A camera head has a cross shaft that sticks out of its housing on both sides and carries a camera pod at each end. This part closes one side, guides the shaft and keeps rain out. Distances run outward from the head's middle.

- Housing: 126 mm bore, end face at 76 mm, 148 mm outside, six M4 threads on a 137 mm circle.
- Shaft: 25 mm, in a 6805 bearing (25 × 37 × 7) from 62.5 mm, with a 25 × 40 × 7 seal outside it.
- The pod turns past at 82 mm.
- On one side the tilt drive hangs from the inner face, at 62.5 mm: two M4 screws and two 3 mm dowels, 53 mm off the shaft's axis. The screws are at ±12 mm along that line, the dowels at -4 and +19 mm.
- The drive pulls with up to 170 N, 62.5 mm inward of that face.
- One design for both sides, 240 a year.

Everything here hangs on one axis, so the cap is turned from 6061-T6, with its spigot and bearing seat in the same chucking. The spigot, 125.94 mm in the 126 mm bore, centres the shaft in the housing.

The bearing's 36.98 mm seat opens inward and the seal's 40 mm seat outward, with a 3 mm web between them. A groove in the spigot takes a 120 × 3 O-ring. The drive's threads and dowel holes are blind and lie inside that groove, so no hole leads water in.

The cap's outer face is at 80 mm, only 2 mm from the turning pod, so the six M4 screws are countersunk into its 4 mm flange.

The drive's pull is a moment of 170 × 0.0625 = 10.6 N m on the inner face; the solid metal there, 17.5 mm deep, gives the threads a full 9 mm. Both caps get these holes, so one part serves both sides. Powder coating covers the outside.

CAD program (CadQuery, mm):

```python
"""Tilt cap."""

import cadquery as cq

BARREL_R = 74
BARREL_HALF = 76
OPENING_R = 63
OPENING_SCREW_R = 68.5
TILT_CAP_X = (62.5, 80)
MODULE = 1
TEETH = 60
WORM_D = 16
CENTRES = (TEETH * MODULE + WORM_D) / 2
BRACKET_SCREWS = [(CENTRES + 15, y) for y in (-12, 12)]
BRACKET_DOWELS = [(CENTRES + 15, y) for y in (-4, 19)]  # they set the centre distance
DOWEL = (3, 8)
DOWEL_DEPTH = 6
DOWEL_FIT = 0.02
PITCH = {3: 0.5, 4: 0.7, 5: 0.8, 6: 1, 8: 1.25}
THREAD_DEPTH = {3: 7, 4: 9, 5: 13, 6: 16, 8: 16}  # of blind holes
CLEAR = {3: 3.4, 4: 4.5, 5: 5.5, 6: 6.6, 8: 9}
B6805 = (25, 28.8, 37, 7)
SEAL_W, SEAL_D = 7, 40
PRESS = 0.02
TILT_GLAND = (121.2, 3.6, TILT_CAP_X[0] + 4)  # an O-ring's groove in a spigot: root, width, and the z where it starts


def turned(section):
    """A section of (radius, z) corners, revolved about z."""
    return cq.Workplane("XZ").polyline(section).close().revolve(360, (0, 0, 0), (0, 1, 0))


def groove(d, z):
    return turned([(d / 2, z[0]), (d, z[0]), (d, z[1]), (d / 2, z[1])])


def gland(spec):
    root, width, start = spec
    return groove(root, (start, start + width))


def blind_thread(d):
    """A tapped blind hole below z = 0, with its core hole and the drill's point."""
    depth = THREAD_DEPTH[d]
    core, drilled = round(d - PITCH[d] + 0.01, 1) / 2, depth + 2.5 * PITCH[d]
    return turned([(0, 0.1), (0, -drilled - 0.6 * core), (core, -drilled), (core, -depth), (d / 2, -depth), (d / 2, 0.1)])


def dowel_hole(fit):
    """A reamed blind hole below z = 0; fit: -1 if it holds the dowel, 1 if it slips on."""
    r = (DOWEL[0] + fit * DOWEL_FIT) / 2
    return turned([(0, 0.1), (0, -DOWEL_DEPTH - 0.6 * r), (r, -DOWEL_DEPTH), (r, 0.1)])


TILT_SEAL_X = TILT_CAP_X[1] - SEAL_W - 0.5


def tilt_cap_section():
    (a, b), bore, spigot = TILT_CAP_X, (B6805[2] - PRESS) / 2, OPENING_R - 0.03
    return [(bore + 0.5, a), (spigot - 1, a), (spigot, a + 1), (spigot, BARREL_HALF), (BARREL_R, BARREL_HALF), (BARREL_R, b - 0.5), (BARREL_R - 0.5, b), (SEAL_D / 2 + 0.5, b), (SEAL_D / 2, b - 0.5), (SEAL_D / 2, TILT_SEAL_X),
            (16.5, TILT_SEAL_X), (16.5, a + B6805[3]), (bore, a + B6805[3]), (bore, a + 0.5)]


cap = (
    turned(tilt_cap_section())
    .cut(gland(TILT_GLAND))
    .copyWorkplane(cq.Workplane("XY", origin=(0, 0, TILT_CAP_X[1])))
    .polarArray(OPENING_SCREW_R, 0, 360, 6)
    .cskHole(CLEAR[4], 9, 90, depth=5)
)
for hole, places in ((blind_thread(4), BRACKET_SCREWS), (dowel_hole(-1), BRACKET_DOWELS)):
    upward = hole.rotate((0, 0, 0), (1, 0, 0), 180)
    for x, y in places:
        cap = cap.cut(upward.translate((x, y, TILT_CAP_X[0])))

result = cap
```
